- Driven gear of a wrist axis, in an oil-filled gear case behind a robot's forearm.
- Driving pinion: module 2, 31 teeth, 20° pressure angle, 16 wide, on a motor axis 89 from this gear's axis. Motor peak 24 N m, either way.
- It sits at the end of a ground steel tube, 28 outside (ground to 28.04 under this gear) and 21.2 inside, and must drive it without slip at up to 2,770 rpm.
- Datum: the front neighbour's rear face. The rear neighbour's front face is 20 behind it. Both turn at other speeds.
- A 1.5 thrust washer lies on each side. The rear one, 30 outside, runs on the tube's end.
- Teeth can be hobbed and hardened here, not ground.
- Yearly need: 60.

The 89 centre distance and the 31-tooth pinion leave 58 teeth, 120 over the tips. Two washers take 3 of the 20 between the neighbours. A 16 wide gear matches the pinion and leaves 1 of play in all. Its rear face lies flush with the tube's end, where the washer runs.

The teeth carry 24 / 0.031 = 774 N, about 60 MPa at the root. The body can stay a plain disc of 16MnCr5: turned, hobbed, broached, case-hardened and ground in the bore. Unground flanks are allowed for by cutting each tooth 0.12 thin.

The output is 24 × 58 / 31 = 45 N m. A press fit on the 28 seat centres the gear and shares the torque with a 5 wide key. The tube's wall is only 3.4, so the key sits shallow in it, and the keyway here is 2.2 deep.

The part in CadQuery (millimetres):

```python
"""A5 wheel. z runs forward from its rear face, which lies 18 behind the brief's datum."""

import math
import cadquery as cq

MODULE, GEAR_W, BACKLASH = 2, 16, 0.12  # the flanks are hobbed and hardened, where a gear shop would grind them
STAGES = {"A4": (37, 64, -147, -52.4), "A5": (31, 58, -165, -132), "A6": (30, 52, -183, 90)}
SHAFTS = {"A4": (45, 35), "A5": (28, 21), "A6": (15, 0)}  # outside and bore


def polar(r, angle):
    return r * math.cos(math.radians(angle)), r * math.sin(math.radians(angle))


def toothed(teeth):
    """An involute outline, 20 degrees, with a tooth on +x."""
    pitch, alpha = MODULE * teeth / 2, math.radians(20)
    base, tip, root = pitch * math.cos(alpha), pitch + MODULE, pitch - 1.25 * MODULE

    def half(r):
        a = math.acos(min(base / r, 1))
        return math.degrees((math.pi * MODULE / 2 - BACKLASH) / (2 * pitch) + math.tan(alpha) - alpha - math.tan(a) + a)

    low = max(base, root + 0.3 * MODULE)
    foot = half(low) + math.degrees(0.2 * MODULE / root)
    outline = cq.Workplane("XY").moveTo(*polar(root, -foot))
    for k in range(teeth):
        at = 360 * k / teeth
        if k:
            outline = outline.lineTo(*polar(root, at - foot))
        outline = (
            outline.lineTo(*polar(low, at - half(low)))
            .threePointArc(polar(pitch, at - half(pitch)), polar(tip, at - half(tip)))
            .lineTo(*polar(tip, at + half(tip)))
            .threePointArc(polar(pitch, at + half(pitch)), polar(low, at + half(low)))
            .lineTo(*polar(root, at + foot))
        )
    return outline.close()


def broached(width, reach, z0, z1):
    """A keyway on +x. Its key is 5 wide and 4 high, lower than the 5 x 5 of DIN 6885, and sits 2 deep in the tube."""
    return cq.Workplane("XY", origin=(0, 0, z0)).box(reach, width, z1 - z0, centered=(False, True, False))


KEYS = {45: (8, 3), 28: (5, 2), 15: (5, 3)}  # a shaft's key: width and depth; shallow in the tubes
KEY_OUT = 2
teeth = STAGES["A5"][1]
width = GEAR_W
bore = SHAFTS["A5"][0]

result = (
    toothed(teeth)
    .extrude(width)
    .faces(">Z")
    .workplane(origin=(0, 0, 0))
    .hole(bore)
    .edges("%CIRCLE")
    .edges(cq.selectors.BoxSelector((-1, -1, -1), (1, 1, width + 1)))
    .chamfer(0.5)
    .cut(broached(KEYS[bore][0], bore / 2 + KEY_OUT + 0.2, 0, width))
)
```
